We need the upper housing of a turbomolecular pump under a chamber at 1e-7 mbar. Heights in mm from its joint with the base.
- Inlet: ISO-K 100 flange, baked at 100 °C, face at 151 or lower.
- Base: Ø119.9 spigot, 4 high; eight 5.5 holes on a 135 circle, ±5° about 42°, 132°, 222° and 312°.
- Stator stack: Ø119.94 up to 84.2, then a Ø115 step up to 85.5. A 2 mm rubber cord on the shoulder at 84.2, squeezed to 1.5, must hold it down.
- Rotor blades: Ø110, top at 88.5.
- Magnet post on the axis: Ø11.04 shank, 8 long, shoulder at 111.5. It centres the rotor's safety bearing, which has 0.2 radial play.
- Balance screws at radius 16.5 are reached through the inlet.
- Drive: flat face 66 from the axis at 180°, up to 60.
- It must hold a seized rotor's estimated 2,000 N m.
- 1,500 a year.

The safety bearing has only 0.2 mm of play, so the post's seat and the bore for the stators belong to one piece and are turned in one chucking. The casing is 6061-T6 billet, turned, with windows and flat milled.

Three arms carry the post. They are 12 mm deep but only 3.1 mm wide at the narrowest, which leaves the inlet open to gas and to a hex key for the balance screws.

A shoulder at 85.7 mm squeezes the cord to 1.5 mm. Above it the bore is relieved, so that only the cord presses on the stack. Round the blades the bore is 111.4 mm, 0.7 mm off the tips.

The neck wall is 4 mm. A seizure shears it with 2,000 / (2π × 0.053² × 0.004) = 28 MPa, which 6061-T6 bears easily. A flat 65.5 mm from the axis clears the drive and leaves 5.5 mm of wall, or 2.8 mm at the joint's O-ring.

CAD program (CadQuery, mm):

```python
"""Casing. Its joint with the base is z = 0; the Z_... values count from the base's underside, 77 lower."""

from math import acos, cos, radians, sin, tan
import cadquery as cq

EDGE = 0.3  # break on turned edges
CORE = {5: 4.2}  # tap drills
BODY_D, Z_JOINT, Z_TOP = 144, 77, 205
CASING_H = Z_TOP - Z_JOINT
FLANGE_D, FLANGE_T, RECESS_D, RECESS_H = 130, 12, 102, 4.5  # ISO 1609, DN 100 ISO-K
CLAW_IN, CLAW_OUT, CLAW_H, CLAW_R = 115, 125, 2, 1.2  # its claw groove
RIM_GROOVE_R = 1.5
NECK_D, NECK_H, BARREL_R, BARREL_FROM = 110, 15, 80, 52
FLUTES, FLUTE_FIRST, FLUTE_PITCH, FLUTE_R, FLUTE_DEPTH = 4, 27, 12, 6, 3
SPIDER_T, ARM_ANGLE, SPIDER_HUB_R, WINDOW_D, WINDOW_ARC, WINDOW_CORNER = 12, 60, 12, 100, 66, 4.5
STACK_D, TIP_ROOM_D = 120, 111.4  # bores round the spacers and the blades
CASING_FLAT = 65.5  # clears the drive
SERVICE = -48  # the middle of the first pair of screw holes
BOLT_R = 67.5
BOLT_SPREAD = 5
CASING_THREAD = 11
BOLT_ANGLES = [SERVICE + 90 * k + side * BOLT_SPREAD for k in range(4) for side in (-1, 1)]
HUB_OUT = 3.5
ROW_GAP = 1
UPPER_ROW, LOWER_ROW = (6, 50, 24, 30), (4, 70, 28, 20)  # height, root, blades, slant
UPPER_PITCH, LOWER_PITCH = (row[0] + 2 * HUB_OUT for row in (UPPER_ROW, LOWER_ROW))
Z_DRAG_HUB = 83
DRAG_HUB_H = 7
DRAG_BOSS_OUT = 3
Z_LOWER_DISCS = [Z_DRAG_HUB + DRAG_HUB_H + DRAG_BOSS_OUT + k * LOWER_PITCH for k in range(3)]
Z_UPPER_DISCS = [Z_LOWER_DISCS[-1] + LOWER_PITCH + k * UPPER_PITCH for k in range(3)]  # the last is the inlet disc
Z_UPPER_STATORS = [z - HUB_OUT + ROW_GAP for z in Z_UPPER_DISCS]
STEP_D, STEP_H = 115, 1.3  # each spacer centres on this step of the one under it
Z_STACK_SPRING, RING_ROOM = Z_UPPER_STATORS[-1] + UPPER_PITCH - STEP_H, 1.5  # a 2 mm cord is squeezed to 1.5
STACK_RELIEF = 1  # over the top spacer's step, so that only the cord presses on the stack
POST_SHANK = 11
POST_SEAT = 8
Z_SPIDER = Z_TOP - RECESS_H - SPIDER_T


def polar(r, angle):
    return r * cos(radians(angle)), r * sin(radians(angle))


def tapped(d, depth):
    """The room of a blind tapped hole with its drill point, from z = 0 upward."""
    core_r, core_depth = CORE[d] / 2, depth + d / 2
    return (
        cq.Workplane("XZ")
        .polyline([
            (0, 0), (d / 2, 0), (d / 2, depth), (core_r, depth), (core_r, core_depth),
            (0, core_depth + core_r * tan(radians(20))),
        ])
        .close()
        .revolve(360, (0, 0, 0), (0, 1, 0))
    )


FLANGE_BACK, SHOULDER = CASING_H - FLANGE_T, Z_STACK_SPRING + RING_ROOM - Z_JOINT
SPIDER_BACK = Z_SPIDER - Z_JOINT
BODY_R, NECK_R, FLANGE_R, RECESS_R = BODY_D / 2, NECK_D / 2, FLANGE_D / 2, RECESS_D / 2
STACK_R, TIP_ROOM_R = STACK_D / 2, TIP_ROOM_D / 2
RING_R, STEP_R = (STACK_D + 5.4) / 2, (STEP_D + 0.4) / 2
CLAW_TOP, RIM_MID = FLANGE_BACK + CLAW_H, CASING_H - FLANGE_T / 2
FLUTE_AT = [(BODY_D / 2 - FLUTE_DEPTH + FLUTE_R, FLUTE_FIRST + k * FLUTE_PITCH) for k in range(FLUTES)]

outline = (
    cq.Workplane("XY")
    .moveTo(RING_R + EDGE, 0)
    # barrel and neck
    .lineTo(BODY_R - EDGE, 0)
    .lineTo(BODY_R, EDGE)
    .lineTo(BODY_R, BARREL_FROM)
    .radiusArc((NECK_R, FLANGE_BACK - NECK_H), -BARREL_R)
    .lineTo(NECK_R, FLANGE_BACK)
    # claw groove
    .lineTo(CLAW_IN / 2, FLANGE_BACK)
    .lineTo(CLAW_IN / 2, CLAW_TOP - CLAW_R)
    .radiusArc((CLAW_IN / 2 + CLAW_R, CLAW_TOP), CLAW_R)
    .lineTo(CLAW_OUT / 2 - CLAW_R, CLAW_TOP)
    .radiusArc((CLAW_OUT / 2, CLAW_TOP - CLAW_R), CLAW_R)
    .lineTo(CLAW_OUT / 2, FLANGE_BACK)
    # flange rim with its groove
    .lineTo(FLANGE_R - EDGE, FLANGE_BACK)
    .lineTo(FLANGE_R, FLANGE_BACK + EDGE)
    .lineTo(FLANGE_R, RIM_MID - RIM_GROOVE_R)
    .threePointArc((FLANGE_R - RIM_GROOVE_R, RIM_MID), (FLANGE_R, RIM_MID + RIM_GROOVE_R))
    .lineTo(FLANGE_R, CASING_H - EDGE)
    .lineTo(FLANGE_R - EDGE, CASING_H)
    # recess and spider
    .lineTo(RECESS_R + EDGE, CASING_H)
    .lineTo(RECESS_R, CASING_H - EDGE)
    .lineTo(RECESS_R, CASING_H - RECESS_H)
    .lineTo(0, CASING_H - RECESS_H)
    .lineTo(0, SPIDER_BACK)
    .lineTo(RECESS_R, SPIDER_BACK)
    # bores
    .lineTo(RECESS_R, SHOULDER + 11.5)
    .lineTo(TIP_ROOM_R, SHOULDER + 3.5)
    .lineTo(TIP_ROOM_R, SHOULDER + STACK_RELIEF + EDGE)
    .lineTo(TIP_ROOM_R + EDGE, SHOULDER + STACK_RELIEF)
    .lineTo(STEP_R, SHOULDER + STACK_RELIEF)
    .lineTo(STEP_R, SHOULDER + EDGE)
    .lineTo(STEP_R + EDGE, SHOULDER)
    .lineTo(STACK_R, SHOULDER)
    .lineTo(STACK_R, RING_ROOM + EDGE)
    .lineTo(STACK_R + EDGE, RING_ROOM)
    .lineTo(RING_R, RING_ROOM)
    .lineTo(RING_R, EDGE)
    .close()
)
half_section = cq.Sketch().face(outline.val()).push(FLUTE_AT).circle(FLUTE_R, mode="s").reset()

# the half section stands on the side of the flat
casing = (
    cq.Workplane(cq.Plane(origin=(0, 0, 0), xDir=(-1, 0, 0), normal=(0, 1, 0)))
    .placeSketch(half_section)
    .revolve(360, (0, 0, 0), (0, 1, 0))
)

# windows between the spider's arms
WINDOW_R, WINDOW_AT = WINDOW_D / 2, SPIDER_HUB_R + WINDOW_ARC
corner = acos((WINDOW_R**2 + WINDOW_AT**2 - WINDOW_ARC**2) / (2 * WINDOW_R * WINDOW_AT))
corner_x, corner_y = WINDOW_R * cos(corner), WINDOW_R * sin(corner)
window = (
    cq.Workplane("XY", origin=(0, 0, SPIDER_BACK))
    .moveTo(corner_x, -corner_y)
    .threePointArc((WINDOW_R, 0), (corner_x, corner_y))
    .threePointArc((SPIDER_HUB_R, 0), (corner_x, -corner_y))
    .close()
    .extrude(SPIDER_T)
    .edges("|Z")
    .fillet(WINDOW_CORNER)
)
for k in range(3):
    casing = casing.cut(window.rotate((0, 0, 0), (0, 0, 1), ARM_ANGLE + 60 + 120 * k))

post_seat = cq.Workplane("XY", origin=(0, 0, SPIDER_BACK)).circle(POST_SHANK / 2).extrude(POST_SEAT + 1.5)
casing = casing.cut(post_seat)

flat = (
    cq.Workplane("XY")
    .box(20, BODY_D, FLANGE_BACK - NECK_H, centered=(True, True, False))
    .translate((-CASING_FLAT - 10, 0, 0))
)
casing = casing.cut(flat)

bolt_hole = tapped(5, CASING_THREAD)
for a in BOLT_ANGLES:
    casing = casing.cut(bolt_hole.translate((*polar(BOLT_R, a), 0)))

result = casing
```
